Please design the curtain at the front of a sweeper's roller chamber. Litter up to 38 mm high comes in under it, down to single bottle caps, which it must let through and not push along. It should also stop the roller from throwing grit back out.

Heights are from the floor, widths from the centre line. The curtain hangs on the rear face of a steel wall whose lower edge is at 38, apart from two tabs, 30 wide, that reach down to 18 at ±201. Six M4 screws at height 75 hold it, at ±46, ±138 and ±230, under a clamping strip 490 long that covers heights 68 to 82. Rubber side skirts stand at ±248. Their clamping strips begin 7 behind the wall, at heights 28 to 42, and reach in to ±246, their screw heads to ±243.8. The roller is 160 across; its axis lies 97 behind the wall's rear face at height 80, and its front runs upward. The floor is dry but gritty, and the curtain flexes all night. 200 a year.

A bottle cap weighs a couple of grams, so the curtain has to give way to almost nothing. I use natural rubber 1 mm thick, which stands constant flexing. Stiffness goes with the cube of thickness, so a 3 mm sheet would be 27 times stiffer and would push caps ahead of it.

Nineteen slits, 3 wide, divide it into 20 fingers about 22 wide, the outermost two 15.6. A piece of litter lifts only the fingers it touches, and the rest stay shut. The slits have round ends, so they don't start tears, and stop at 61.5, below the clamping strip. The fingers end 8 above the floor. They swing back freely for litter up to about 23 high, and the wall in front keeps their upper part from being blown forward; their lowest 30 hang below its edge and can still bend out. Taller litter lifts their tips into the roller's bristles, which run upward there and may hold them up; try that with litter 38 high before the die is ordered. Grit that flies lower than 8, or through a slit, still gets out, so the curtain holds it back only in part. Longer fingers would stop more, but then even crown caps, 6 high, would have to lift them.

The sheet is 486 wide, and its top edge is level with the strip's. A sheet 494 wide, 1 mm clear of each skirt, is too wide for the outer fingers: as they swing back they catch on the skirts' clamping strips by 1 mm, and on the screw heads there by 3.2. At 486 they clear the heads by 0.8. That leaves 5 open beside each skirt instead of 1, and some grit gets out there too. Outline, slits and six 4.5 holes come out of one stroke of a steel-rule die.

The model, in OpenSCAD:

```openscad
// Front flap.

$fn = 96;

clear_m4 = 4.5;  // clearance hole
tunnel_x = 251;
flap_screws = [for (k = [0:5]) (k - 2.5) * 92];
front_flap_z = 75;

rubber = 3;
strip = 14;
// the front flap: a bottle cap swings its fingers back, and the wall in front keeps their upper part from swinging forward
curtain = 1;
curtain_hem = 8;
curtain_slit_z = 60;
half = tunnel_x - rubber - 5;  // the outer fingers swing back past the screw heads on the skirts' clamping strips
screw_z = front_flap_z;
hem = curtain_hem;
thickness = curtain;
slits = 19;
slit_width = 3;
slit_pitch = 2 * tunnel_x / (slits + 1);


// Round holes through the clamping strip
module holes(places, diameter) {
    for (p = places)
        translate(p) circle(d = diameter);
}


// A slit with round ends, open at the hem
module slit() {
    hull()
        for (y = [-curtain_slit_z, curtain_slit_z])
            translate([0, y]) circle(d = slit_width);
}


module sheet() {
    difference() {
        translate([-half, hem])
            square([2 * half, screw_z + strip / 2 - hem]);
        holes([for (x = flap_screws) [x, screw_z]], clear_m4);
        for (i = [0:slits - 1])
            translate([(i - (slits - 1) / 2) * slit_pitch, 0]) slit();
    }
}


translate([0, thickness, 0])
    rotate([90, 0, 0])
        linear_extrude(thickness) sheet();
```
